A drone stands on two skids, each carried by one sloping leg. This part is the leg's straight member, leaning 25.5 degrees from the vertical.

Measure along the leg from the skid's axis:
- Lower fitting: a 24.2 mm bore from 13 to 38 mm, to be bonded. A key 7.6 mm wide crosses the bore from 13 to 25 mm.
- Upper fitting: a 24 mm clamping bore from 212 to 276 mm. A key of the same width crosses it from 264 to 276 mm.
- Both keys run fore and aft, parallel to the skid. They must stop the skid from swinging out of line.

The hardest landing puts 180 N upward on one skid. The leg is unclamped for repair, and it gets wet. We need 120 pieces a year, at low mass.

Both fittings call for a 24 mm round member, so I start from drawn 7075-T6 tube with a 1 mm wall and saw it to 263 mm. It then fills the space from 13 to 276 mm.

The highest bending is at the mouth of the upper fitting. The lever there is 212 × sin 25.5° = 91 mm, so 180 N gives 16.4 N m. Divided by 399 mm³, that is 41 MPa, a small part of the alloy's strength.

A slot at each end passes through both walls. It is 8 mm wide and 16 mm deep, with a round bottom so that no sharp corner starts a crack. The 7.6 mm keys have 0.2 mm on each side. Both slots lie inside the fittings, away from the section with the highest bending. They share one direction, so the skid stays in line.

Bare 7075-T6 corrodes in the wet, so the tube is anodised inside and out after sawing and slotting. Any paint goes only between the fittings, from 38 to 212 mm, so that it spoils neither the bond nor the fit in the clamp.

CAD program (build123d, mm):

```python
"""Leg strut. z runs up the leg from the tube's lower end, 13 mm above the skid's axis; y runs fore and aft."""

from build123d import *

TUBE_WALL = 1
STRUT_D = 24
STRUT_FROM = 13
STRUT_TO = 276
KEY_W, KEY_L = 8, 16  # slots in both ends of the strut keep the skid in line
CUT = Mode.SUBTRACT


def pad(width, height, radius, on=Plane.XY, at=(0, 0)):
    """A rounded rectangle; a slot where the radius is half its narrow side."""
    with BuildSketch(on) as sketch:
        with Locations(at):
            if 2 * radius < min(width, height):
                RectangleRounded(width, height, radius)
            else:
                SlotOverall(max(width, height), min(width, height), rotation=0 if width > height else 90)
    return sketch.sketch


def level(z):
    return Plane.XY.offset(z)


def make_ring(d, bore, z0, z1):
    """Any plain tube, spacer or washer."""
    with BuildPart() as part:
        with BuildSketch(level(z0)):
            Circle(d / 2)
            if bore:
                Circle(bore / 2, mode=CUT)
        extrude(amount=z1 - z0)
    return part.part


def make_tube(d, length):
    return make_ring(d, d - 2 * TUBE_WALL, 0, length)


length = STRUT_TO - STRUT_FROM
tube = make_tube(STRUT_D, length)
with BuildPart() as part:
    add(tube)
    for end in (0, length):
        extrude(pad(KEY_W, 2 * KEY_L, KEY_W / 2, Plane.XZ, (0, end)), STRUT_D, both=True, mode=CUT)

result = part.part
```
